A track motor has to be held against an open gear case, with its pinion in mesh. Origin: the track axle's centre on the case face. The motor axis lies 74 mm away along x.

The case is 103 mm wide, rounded at radius 51.5 about the axle, and ends at x = 116. It has M5 threads at x = 36 and 106, y = ±45.5. A 50 mm nut and the axle's end stand up to 6 mm out of its face. A 25.4 mm shaft runs on through the axle and stays in place when the motor is taken out sideways, toward +x.

The motor has an 80 mm square face, a 60 mm pilot 4 mm high, and four M6 threads on an 80 mm circle at 45°. Its pinion starts 9 mm from that face and must sit 1 mm inside the case. Peak torque at the pinion is 44 N m. Make 120 a year.

The pinion's place fixes the thickness: 9 mm from the motor's face, less 1 mm inside the case, leaves 8. Plate of 6061 aluminium is milled to that, with the outline of the case.

The 60 mm pilot hole sets the motor's axis and is bored in the same setting as the screw holes. The M5 holes are only 5.2 mm, so the gear centres can shift by no more than about 0.1 mm. The four M6 motor screws go in from the gear side with countersunk heads, which leaves that face flat, as the rim of the case lies over them.

Round the axle a 53 mm hole clears the 50 mm nut. From it a slot 28 mm wide runs out through the edge away from the motor. Once the plate has been drawn back past the axle's end, it slides off sideways over the 25.4 mm shaft with 1.3 mm to spare on each side. Without the slot, the shaft would have to come out before the motor could.

The part in CadQuery (millimetres):

```python
"""Motor plate."""

import cadquery as cq

CLEARANCE = {2: 2.4, 2.5: 2.9, 3: 3.4, 4: 4.5, 5: 5.5, 6: 6.6, 8: 9}
CROSS_SHAFT = 25.4
DRIVE_MODULE = 2
DRIVE_TEETH = 44
DRIVE_PINION = 30
MOTOR_PLATE = 8
DRIVE_CENTRES = DRIVE_MODULE * (DRIVE_TEETH + DRIVE_PINION) / 2

MOTOR_PLATE_SCREWS = [(x, y) for x in (36, DRIVE_CENTRES + 32) for y in (-45.5, 45.5)]


def drive_outline():
    return (
        cq.Workplane("XY")
        .moveTo(0, -51.5)
        .lineTo(DRIVE_CENTRES + 42, -51.5)
        .lineTo(DRIVE_CENTRES + 42, 51.5)
        .lineTo(0, 51.5)
        .threePointArc((-51.5, 0), (0, -51.5))
        .close()
    )


def make_motor_plate():
    plate = drive_outline().extrude(-MOTOR_PLATE).edges("|Z").edges(">X").fillet(8)
    plate = plate.faces(">Z").workplane(origin=(0, 0, 0)).hole(53)
    # lets the motor come out past the cross shaft
    plate = plate.cut(
        cq.Workplane("XY").center(-30, 0).rect(60, CROSS_SHAFT + 2.6).extrude(-MOTOR_PLATE)
    )
    # the gearhead's pilot
    plate = (
        plate.faces("<Z")
        .workplane(origin=(DRIVE_CENTRES, 0, -MOTOR_PLATE))
        .cskHole(60, 61, 90)
    )
    plate = (
        plate.faces(">Z")
        .workplane(origin=(DRIVE_CENTRES, 0, 0))
        .polarArray(40, 45, 360, 4)
        .cskHole(CLEARANCE[6], 2.24 * 6, 90)  # ISO 10642
    )
    return (
        plate.faces(">Z")
        .workplane(origin=(0, 0, 0))
        .pushPoints(MOTOR_PLATE_SCREWS)
        .hole(5.2)
    )


result = make_motor_plate()
```
